Each finger of a tomato gripper hangs on two parallel links, so that it moves without tilting; the inner one is driven, and this is the other. It joins a 3 mm steel pin in the palm to a 3 mm pin in the finger, 46 mm apart like those of its neighbour. It works in a slot 12.2 mm wide in the palm and 12.6 mm wide in the finger. As it swings from 3° inward to 57° outward, the pin lines of the two links come within 10.5 mm of each other, and the driven link is 7 mm wide. The motor's peak puts about 50 N along the part. Greenhouse air, some juice; 40 a year.

The force is small, so fit and guidance decide the shape. I make the link 12 mm thick, nearly filling both slots. That long bearing on the pins keeps the finger from leaning sideways.

A width of 7 mm leaves 3.5 mm to the driven link at their closest, and 2 mm of metal beside each hole. Over 48 mm² of section at a hole, 50 N makes about 1 MPa. The pressure on the pins is 50 / (3 x 12) = 1.4 MPa, low enough to run without bushes.

Both holes are reamed to 3.03 mm at 46 mm centres. Their spacing matters most: an error there would tilt the finger. Round ends, concentric with the pins, turn freely inside the slots.

It is milled from 6061-T6 and finished black. For 40 straight bars a year no special tool is worth having.

CAD program (OpenSCAD, mm):

```openscad
// Outer link.

$fn = 96;

PALM_PIN = 3;
FINGER_LINK_L = 46;
FINGER_LINK_T = 12;
FINGER_LINK_W = 7;
eps = 0.5;

module link_profile() {
    hull()
        for (y = [0, FINGER_LINK_L])
            translate([0, y]) circle(d = FINGER_LINK_W);
}

module pin_holes() {
    for (y = [0, FINGER_LINK_L])
        translate([0, y, 0])
            cylinder(d = PALM_PIN + 0.03, h = FINGER_LINK_T + 2 * eps, center = true);
}

difference() {
    linear_extrude(FINGER_LINK_T, center = true) link_profile();
    pin_holes();
}
```
